We need a rear cover that keeps water (IP67) and coolant off a servomotor's encoder at up to 100 °C, 50,000 a year. Measured from the housing's rear face, it goes over a 71 mm spigot 3.5 mm long with a 1.5 mm O-ring round its foot, takes four M3 screws on an 83.5 mm circle from 30°, and must come off without disturbing four other screws with 5.5 mm heads on the same circle from 60°; the encoder's shield inside is 45.6 mm across, on a 61 mm foot, and ends at 15.2 mm. The housing is 80 mm square with hollowed corners, and the cover must leave these free: the motor's four M6 mounting bolts, with 10 mm heads, pass along them from behind, on a 90 mm circle from 45°. A 22.4x13 mm connector sits on top, its seat 40.8 mm above the axis, centred 11.5 mm back and 12.8 mm to the right seen from behind, with a face gasket, a 9.6x7 mm passage for its lead and four 2x8 mm tapping screws at 17.6x8.4 mm through its 2 mm flange.

A cup with a tower on one side is a simple moulding and a costly machining, so I mould it in PBT-GF30, gated in the middle of the back. One slide pulls upward to form the tower's top, the lead's passage and the screw holes.

The O-ring is squeezed on the face: a gland 1.15 mm deep presses the 1.5 mm cord by 23 %. The bore can then have 0.3 mm of play on the spigot, which suits a moulded size. The flange is notched beside the other four screws, so the cover lifts off past their heads.

The cup's back is 2.3 mm thick and leaves 0.5 mm over the shield. Pockets beside the thick screw places keep the walls even, against sink and warping. The tapping screws get 1.64 mm pilot holes, 6.6 mm deep for 6 mm of screw, outside the gasket.

The part in build123d (millimetres):

```python
"""Encoder cover."""

import math
from functools import cache
from build123d import *

FRAME = 80
REAR_L = 36
COVER_L = 18
LOBE, LOBE_R, LOBE_DRAFT, DIAGONAL = 24.6, 3.4, 4, 39.6  # the knurled head of an M6 bolt passes along the corners
REAR_DRAFT = 0.8  # the rear housing tapers to leave its die
SCREW_CIRCLE, HOUSING_SCREW_ANGLE, COVER_SCREW_ANGLE = 83.5, 60, 30
M3_CLEAR = 3.4
COVER_SPIGOT_D = 71
COVER_PLAY = 0.3
COVER_GLAND = (2, 1.15)
COVER_FLANGE_T, COVER_WALL, CUP_D, CUP_TOP_D, CUP_EDGE, CUP_FOOT, COVER_EDGE, NOTCH_R = 7, 2.3, 71, 69.5, 1.3, 0.6, 0.5, 3.3
GATE_SEAT, GATE_D = 8, 1.7
TOWER_X, TOWER_W, TOWER_L, TOWER_TOP, TOWER_R, CHIMNEY = 12.8, 22.4, 13, 40.8, 1.3, (9.6, 7)
ENCODER_SCREWS = (17.6, 8.4)
TOWER_Z = COVER_L - TOWER_L / 2


def polar(r, angle):
    return r * math.cos(math.radians(angle)), r * math.sin(math.radians(angle))


def circle_of(count, diameter, first):
    return [polar(diameter / 2, first + 360 / count * k) for k in range(count)]


def corners_of(pitch):
    return [(i * pitch[0] / 2, j * pitch[1] / 2) for i, j in ((1, 1), (-1, 1), (-1, -1), (1, -1))]


def slope(depth, degrees):
    return depth * math.tan(math.radians(degrees))


HOUSING_SCREWS = circle_of(4, SCREW_CIRCLE, HOUSING_SCREW_ANGLE)
COVER_SCREWS = circle_of(4, SCREW_CIRCLE, COVER_SCREW_ANGLE)
TOWER = Plane((TOWER_X, TOWER_TOP, TOWER_Z), x_dir=(1, 0, 0), z_dir=(0, 1, 0))


def outline(points, plane=Plane.XY):
    """A polygon; a third number rounds that corner."""
    corners = [Vector(*p[:2]) for p in points]
    with BuildSketch() as sketch:
        with BuildLine():
            ends = []
            for k, (corner, point) in enumerate(zip(corners, points)):
                back, on = (corners[k - 1] - corner).normalized(), (corners[(k + 1) % len(corners)] - corner).normalized()
                run = point[2] / math.tan(math.radians(back.get_angle(on) / 2)) if len(point) == 3 else 0
                ends.append((corner + back * run, corner + on * run))
                if run:
                    TangentArc(*ends[-1], tangent=-back)
            for k in range(len(ends)):
                Line(ends[k - 1][1], ends[k][0])
        make_face()
    face = sketch.face()
    return plane * (face if face.normal_at().Z > 0 else -face)


def half_section(points):
    """A (radius, z) outline, to be revolved about Z."""
    return outline(points, Plane.XZ)


def rounded(size, radius, plane=Plane.XY, grow=0):
    return outline([(x, y, radius + grow) for x, y in corners_of((size[0] + 2 * grow, size[1] + 2 * grow))], plane)


def four_times(points):
    turn = lambda p, k: p if k == 0 else turn((-p[1], p[0], *p[2:]), k - 1)
    return [turn(p, k) for k in range(4) for p in points]


def corner_points(lobe, edge_r, inset=0, diagonal=DIAGONAL):
    """One hollowed corner of the body: ledge, diagonal flat, ledge."""
    half, ledge, rise, reach = FRAME / 2 - inset, lobe - inset, slope(1, LOBE_DRAFT), (diagonal - inset) * math.sqrt(2)
    root = (reach - ledge - half * rise) / (1 - rise)
    return [(half, ledge, edge_r - inset), (root, reach - root, 4 + inset), (reach - root, root, 4 + inset), (ledge, half, edge_r - inset)]


def cover_outline(z):
    """The body's outline, with one lobe of each corner notched round a housing screw."""
    x, y = HOUSING_SCREWS[0]
    ledge, root = corner_points(LOBE, LOBE_R, slope(REAR_L, REAR_DRAFT) - 0.05)[:2]
    half, floor, side = ledge[0], y - NOTCH_R, x - NOTCH_R
    notch = [(root[0] + root[1] - floor, floor, 1.2), (side + 0.6, floor + 0.1, 3), (side - 0.4, half - 1.5, 1.5), (side - 2.8, half, 3)]
    return outline(four_times([ledge, root, *notch]), Plane.XY.offset(z))


def edges_at(part, z):
    return part.edges().filter_by(lambda edge: all(abs((edge @ t).Z - z) < 0.001 for t in (0, 0.5, 1)))


COVER_PARTING = COVER_L - TOWER_L


def tower_outline():
    """The tower from above: it narrows to the back, and its front corners are round."""
    half, lean = TOWER_W / 2, slope(TOWER_L, 0.7)
    return outline([(half, TOWER_L / 2, TOWER_R), (-half, TOWER_L / 2, TOWER_R), (lean - half, -TOWER_L / 2), (half - lean, -TOWER_L / 2)], TOWER)


@cache
def cover_skin():
    with BuildPart(mode=Mode.PRIVATE) as flange:
        extrude(cover_outline(COVER_PARTING), COVER_FLANGE_T - COVER_PARTING, taper=1)
        fillet(edges_at(flange, COVER_FLANGE_T), COVER_EDGE)
        extrude(-cover_outline(COVER_PARTING), COVER_PARTING, taper=0.6)
    with BuildPart() as skin:
        revolve(half_section([(0, COVER_FLANGE_T), (CUP_D / 2, COVER_FLANGE_T), (CUP_TOP_D / 2, COVER_L), (0, COVER_L)]), Axis.Z)
        extrude(-tower_outline(), TOWER_TOP / 2)
        fillet([e for e in edges_at(skin, COVER_L) if e.center().Y < TOWER_TOP - 0.1], CUP_EDGE)
        add(flange.part)
        fillet(edges_at(skin, COVER_FLANGE_T).filter_by(lambda e: e.geom_type == GeomType.CIRCLE and abs(e.radius - CUP_D / 2) < 0.01), CUP_FOOT)
    return skin.part


def cover_room():
    bore, step, (gland_w, gland_h) = (COVER_SPIGOT_D + COVER_PLAY) / 2, COVER_FLANGE_T - COVER_WALL, COVER_GLAND
    gland = COVER_SPIGOT_D / 2 + gland_w
    with BuildPart() as room:
        revolve(half_section([(0, 0), (gland + 0.03, 0), (gland - 0.03, gland_h, 0.2), (bore + 0.04, gland_h, 0.15), (bore, step, 0.5), (CUP_D / 2 - COVER_WALL + 0.15, step, 0.8),
                              (CUP_TOP_D / 2 - COVER_WALL + 0.15, COVER_L - COVER_WALL, 1), (0, COVER_L - COVER_WALL)]), Axis.Z)
    return room.part


def tower_holes():
    """The lead's way down the tower, the screws' pilot holes and two pockets that keep the walls even."""
    with BuildPart() as holes:
        extrude(-rounded(CHIMNEY, 1.2, TOWER), 15, taper=1)
        with BuildSketch(TOWER), Locations(*corners_of(ENCODER_SCREWS)):
            Circle(0.82)
        extrude(amount=-6.6, taper=0.5)
        for side, depth in ((1, 10), (-1, 5.5)):
            with BuildSketch(TOWER), Locations((side * (ENCODER_SCREWS[0] / 2 - 0.3), 0)):
                RectangleRounded(2.4, 4, 0.8)
            extrude(amount=-depth, taper=1)
    return holes.part


def cover_screw_holes():
    with BuildPart() as holes:
        with BuildSketch(), Locations(*COVER_SCREWS):
            Circle(M3_CLEAR / 2 + 0.05)
        extrude(amount=COVER_FLANGE_T, taper=0.6)
        with BuildSketch(), Locations(*circle_of(4, SCREW_CIRCLE - 3.7, COVER_SCREW_ANGLE - 7)):  # pockets that keep the walls even
            Circle(1.2)
        extrude(amount=COVER_FLANGE_T - COVER_WALL, taper=1)
    return holes.part


def gate_seat():
    """The square seat in the middle of the back, and the dimple round the gate's stub."""
    with BuildPart() as seat:
        extrude(-rounded((GATE_SEAT, GATE_SEAT), 0.3, Plane.XY.offset(COVER_L)), 0.1, taper=10)
        Cylinder(GATE_D / 2, 3 * COVER_L, mode=Mode.SUBTRACT)
        revolve(half_section([(GATE_D / 2, COVER_L), (GATE_D / 2, COVER_L - 0.5), (1.4, COVER_L - 0.5), (1.8, COVER_L)]), Axis.Z)
    return seat.part


with BuildPart() as cover:
    add(cover_skin())
    for hollow in (cover_room(), tower_holes(), cover_screw_holes(), gate_seat()):
        add(hollow, mode=Mode.SUBTRACT)

result = cover.part
```
